A drip tray must be tight where square posts rise through its floor. Each post is 60 × 60 mm with 12 mm corner radii and stands in a 76 mm square opening, up to a few millimetres off its centre. This part seals the gap between the two. The floor is 2 mm stainless sheet, and the post is stainless too. The floor lies directly on the members that the posts are welded to, so each post's foot weld stands in the opening. Dripping bath liquid and condensate collect here, and nothing may run through to the car body below. Every carrier has twelve such posts, so 144 pieces are needed each year; they are threaded over the post's free upper end.

The seal has to follow the post rather than the opening. It is a loose flat ring that slides on the floor until it touches the post, and is then welded to both.

Its inner opening is 62 mm square with 12 mm corners, which repeats the post's shape with 1 mm all round. Pushed against two sides, it leaves 2 mm at the other two, a gap that the weld can fill.

With a plain opening, however, the ring would foul the post's foot weld and could not lie flat. The floor holds it only 2 mm above the foot, where a fillet of 5 mm leg still stands out 3 mm, and the opening leaves 2 mm at most and nothing where it touches. The ring is therefore 6 mm thick, with a chamfer of 4 mm at 45° round the lower edge of the opening: that clears such a fillet by 1 mm, measured level, and leaves an upright edge of 2 mm to weld to the post.

Outside it is 110 mm square. That covers the 76 mm floor opening by 17 mm a side when centred, and still by at least 9 mm with the post 7 mm off.

Stainless 304 matches both neighbours for welding. At 6 mm it is three times as thick as the floor, so the welder must keep the arc mainly on the ring to spare the floor. The ring is laser-cut, with outer corners of 15 mm so that the bead can run round without a stop; the chamfer is milled afterwards.

The part in FreeCAD (millimetres):

```python
"""Tray collar."""

import FreeCAD as App
import Part
from FreeCAD import Vector


class Section:
    def __init__(self, w, h, wall):
        self.w, self.h, self.wall = w, h, wall


class Plate:
    def __init__(self, l, w, t):
        self.l, self.w, self.t = l, w, t


TRESTLE_POST = Section(60, 60, 6)
TRAY_COLLAR = Plate(110, 110, 6)
COLLAR_GAP = 1
COLLAR_OPENING_R = 2 * TRESTLE_POST.wall
COLLAR_CHAMFER = 4  # under the opening; it clears the post's foot weld


def rounded_rectangle(l, w, r):
    x, y = l / 2, w / 2
    up = Vector(0, 0, 1)
    return Part.Face(Part.Wire([
        Part.makeLine(Vector(-x + r, -y, 0), Vector(x - r, -y, 0)),
        Part.makeCircle(r, Vector(x - r, -y + r, 0), up, 270, 360),
        Part.makeLine(Vector(x, -y + r, 0), Vector(x, y - r, 0)),
        Part.makeCircle(r, Vector(x - r, y - r, 0), up, 0, 90),
        Part.makeLine(Vector(x - r, y, 0), Vector(-x + r, y, 0)),
        Part.makeCircle(r, Vector(-x + r, y - r, 0), up, 90, 180),
        Part.makeLine(Vector(-x, y - r, 0), Vector(-x, -y + r, 0)),
        Part.makeCircle(r, Vector(-x + r, -y + r, 0), up, 180, 270),
    ]))


def plate(size, corner):
    """A rectangular plate on z = 0."""
    return rounded_rectangle(size.l, size.w, corner).extrude(Vector(0, 0, size.t))


def post_opening(gap, corner):
    return rounded_rectangle(TRESTLE_POST.w + 2 * gap, TRESTLE_POST.h + 2 * gap, corner)


part = plate(TRAY_COLLAR, 15)
part = part.cut(post_opening(COLLAR_GAP, COLLAR_OPENING_R).extrude(Vector(0, 0, TRAY_COLLAR.t)))

reach = max(TRESTLE_POST.w, TRESTLE_POST.h) / 2 + COLLAR_GAP + 0.01
opening_edges = [
    e for e in part.Edges
    if abs(e.CenterOfMass.z) < 0.001
    and max(abs(e.CenterOfMass.x), abs(e.CenterOfMass.y)) < reach
]
part = part.makeChamfer(COLLAR_CHAMFER, opening_edges)

result = part
Part.show(result)
```
